The hollow base of an industrial arm is open underneath, and this part closes it against coolant.
1. It lies in a round recess, 208 mm across and 5.5 mm deep, in the face that stands on the floor. Nothing, screw heads included, may project past that face.
2. The opening to be covered is 186 mm across. A soft gasket surrounds it, and a metal ledge from 203 to 208 mm sets the gasket's squeeze.
3. The casting has sixteen M4 threads, evenly spaced on a 197 mm circle. They straddle the arm's front-to-back line, so the first is 11.25° from it.
4. It must keep out water 1 m deep.
5. It comes off for work on the drive above, and must go back on many times.
6. 800 a year are needed.

A flat disc does this job, so I laser cut it from 5052 aluminium sheet and paint it. At 207 mm it has 0.5 mm of play all round in the recess and still rests on the metal ledge.

The recess decides the thickness. A 3 mm plate leaves 2.5 mm below the floor face, and an M4 button head is 2.2 mm high. A 4 mm plate would push the heads out.

Three millimetres is also strong enough. Water 1 m deep presses with 0.0098 MPa. For a disc held at the screw circle the stress is about 1.24 × 0.0098 × 98.5² / 3² = 13 MPa.

The sixteen holes are 4.5 mm, plain clearance for M4. They stand 39 mm apart round the edge. The plate needs no bends, threads or milled faces.

The part in OpenSCAD (millimetres):

```openscad
// Bottom plate.

$fn = 96;

CLEARANCE = 4.5;  // M4
BOTTOM_D = 208;
BOTTOM_PCD = 197;
BOTTOM_N = 16;
BOTTOM_T = 3;
eps = 0.1;

// A bolt circle, straddling the x axis.
module bolt_circle(pcd, count) {
    for (k = [0 : count - 1])
        rotate([0, 0, (k + 0.5) * 360 / count])
            translate([pcd / 2, 0, 0])
                children();
}

difference() {
    cylinder(d = BOTTOM_D - 1, h = BOTTOM_T, $fn = 360);
    bolt_circle(BOTTOM_PCD, BOTTOM_N)
        translate([0, 0, -eps])
            cylinder(d = CLEARANCE, h = BOTTOM_T + 2 * eps);
}
```
